- Middle shell of a sealed camera head, between a lamp housing in front and a rear cap.
- Datum: the lens axis, above the tilt axis; x aft, y right, z up.
- Neighbours end at x -26 and 28, and leave 1.15 mm each for a squeezed gasket. The cap is 90 x 69 mm with 25 mm corners; the lamp housing is 121 mm wide and 69 mm high. Two M3 tie screws run past at y ±39, z 0.
- Zoom block: 50 wide, 60 high, centred; M2.5 threads below at x ±14.
- Bracket underneath: M2.5 screws at x ±6, y ±9. The tilt servo's 2 mm lead enters at y -29.
- Left side: a cable hatch, 36 x 21 mm, centred at z -15.5, with a 14 x 9 mm way in and an O-ring. An 8 mm thick clamp lies inside it, and two M2.5 screws at x ±8, z -17 draw the two together. One more M2.5 screw sits in the shell's left side at x -18, z -6.
- The head weighs about 0.8 kg. Splash water. 40 a year.

The shell joins two gasketed faces, carries the zoom block and stands on the bracket. Milled from 6061, it gives flat sealing faces and takes threads; black anodising stops corrosion and glare. An extruded tube would need its own die for 40 pieces.

It is 51.7 mm long. Sides and top are 2.5 mm thick, but the lower right corner thins to 1.7 mm, where the gaskets have their narrowest face. The floor is 4.5 mm, flat at z -30 for the zoom block, which leaves metal for the bracket's threads and lets the block's screw heads sink 2.7 mm.

On the left the wall thickens inward to y -33.5, 8.5 mm from the zoom block, which leaves room for the clamp. From outside, a pocket for the hatch goes in to y -35.5 and leaves a 2 mm wall as the O-ring's face, with the slot through it. The pocket runs out at the underside, so the cable can leave downward. A 4 mm hole takes the servo's lead in a sleeve. The holes for the bracket's, the zoom block's and the hatch's screws open into the head, with no seal round them, so these screws and the sleeve are set in sealant.

The part in build123d (millimetres):

```python
"""Camera body."""

from build123d import *

HEAD_W = 90
HEAD_H = 69
HEAD_R = 25
HEAD_WALL = 2.5
BODY_X = -26
CAP_X = 28
ZOOM_SIZE = (90, 50, 60)
ZOOM_SCREW_X = 14
ZOOM_SUNK = 2.7
HATCH_Z = -15.5
HATCH_SIZE = (36, 21)
HATCH_FLOOR = 35.5
HATCH_SCREW = (8, -17)
BODY_SCREW = (-18, -6)
HATCH_INSIDE = 33.5
HATCH_SLOT_Z = -16.5
HATCH_SLOT = (14, 9)
HEAD_GAP = 1.15
YOKE_SCREWS = [(x, y) for x in (-6, 6) for y in (-9, 9)]
PITCH = {2: 0.4, 2.5: 0.45, 3: 0.5, 4: 0.7, 5: 0.8, 6: 1, 8: 1.25}
CLEAR = {2: 2.4, 2.5: 2.9, 3: 3.4, 4: 4.5, 5: 5.5, 6: 6.6}
CAP_HEAD = {2: 3.8, 2.5: 4.5, 3: 5.5, 4: 7, 5: 8.5, 6: 10}
UP = (0, 0, 1)
DOWN = (0, 0, -1)
AFT = (1, 0, 0)
LEFT = (0, -1, 0)
RIGHT = (0, 1, 0)
SIDES = (-1, 1)
STANDING = (Align.CENTER, Align.CENTER, Align.MIN)
CUT = Mode.SUBTRACT


def rods(places, d, length, way=UP, mode=Mode.ADD):
    """Round bosses that start at the places and run along way."""
    with Locations(*[Plane(origin=p, z_dir=way) for p in places]):
        Cylinder(d / 2, length, align=STANDING, mode=mode)


def holes(places, d, depth, way=DOWN):
    rods(places, d, depth, way, CUT)


def tapped(places, m, depth, way=DOWN):
    """Blind threads, with the tap drill three pitches deeper."""
    holes(places, m, depth, way)
    holes(places, m - PITCH[m], depth + 3 * PITCH[m], way)


def counterbored(places, m, depth, sunk, way=DOWN, d=None):
    holes(places, CLEAR[m], depth, way)
    holes(places, d or CAP_HEAD[m] + 0.6, sunk, way)


def panel(x, y, radius, plane=Plane.XY):
    """A rounded rectangle between two values on each axis of the plane."""
    with BuildSketch(plane) as sketch:
        with Locations((sum(x) / 2, sum(y) / 2)):
            RectangleRounded(abs(x[1] - x[0]), abs(y[1] - y[0]), radius)
    return sketch.sketch


def about(centre, size):
    return [(c - s / 2, c + s / 2) for c, s in zip(centre, size)]


def outline(points, plane=Plane.XY):
    """A closed outline; a third value rounds that corner."""
    with BuildSketch(plane) as sketch:
        with BuildLine():
            Polyline(*[p[:2] for p in points], close=True)
        make_face()
        for p in points:
            if len(p) > 2 and p[2]:
                fillet(sketch.vertices().sort_by_distance((p[0], p[1], 0))[0], p[2])
    return sketch.sketch


def head_section(x, inset=0):
    return panel(*about((0, 0), (HEAD_W - 2 * inset, HEAD_H - 2 * inset)), HEAD_R - inset, Plane.YZ.offset(x))


SERVO_LEAD = (0, -29)
LEAD_SLEEVE = (2, 4, 4)


def head_room(x, inset=0):
    """The inside of the body: a flat floor for the zoom block, and a pad behind the cable hatch."""
    plane, wall = Plane.YZ.offset(x), HEAD_WALL + inset
    y, z, floor, pad = HEAD_W / 2 - wall, HEAD_H / 2 - wall, inset - ZOOM_SIZE[2] / 2, inset - HATCH_INSIDE
    return outline([(y, z, HEAD_R - wall), (-y, z, HEAD_R - wall), (-y, -3 + inset, 3.2), (pad, -3 + inset, 2), (pad, floor, 7), (y, floor, 17.5)], plane)


def hatch_outline(grow=0):
    with BuildSketch(Plane.XZ.offset(HATCH_FLOOR)) as sketch:
        with Locations((0, HATCH_Z)):
            SlotOverall(HATCH_SIZE[0] + 2 * grow, HATCH_SIZE[1] + 2 * grow)
            Rectangle(11 + 2 * grow, HEAD_H / 2 + HATCH_Z, align=(Align.CENTER, Align.MAX))  # the cable's way out, downward
    return sketch.sketch


def hatch_slot(y, grow=0):
    with BuildSketch(Plane.XZ.offset(y)) as sketch:
        with Locations((0, HATCH_SLOT_Z)):
            SlotOverall(*(v + 2 * grow for v in HATCH_SLOT), rotation=90)
    return sketch.sketch


with BuildPart() as body:
    extrude(head_section(BODY_X + HEAD_GAP), CAP_X - BODY_X - 2 * HEAD_GAP, AFT)
    extrude(head_room(BODY_X), CAP_X - BODY_X, AFT, mode=CUT)
    extrude(hatch_outline(0.15), 10, LEFT, mode=CUT)
    extrude(hatch_slot(HATCH_FLOOR), 6, RIGHT, mode=CUT)
    holes([(s * HATCH_SCREW[0], -HATCH_FLOOR, HATCH_SCREW[1]) for s in SIDES], CLEAR[2.5], 6, RIGHT)
    tapped([(BODY_SCREW[0], -HEAD_W / 2, BODY_SCREW[1])], 2.5, 7, RIGHT)
    holes([(x, y, -HEAD_H / 2) for x, y in YOKE_SCREWS], 2.5, 5, UP)
    holes([(*SERVO_LEAD, -HEAD_H / 2)], LEAD_SLEEVE[1], 9, UP)  # the tilt servo's lead
    counterbored([(s * ZOOM_SCREW_X, 0, -HEAD_H / 2) for s in SIDES], 2.5, 5, ZOOM_SUNK, UP)

result = body.part
```
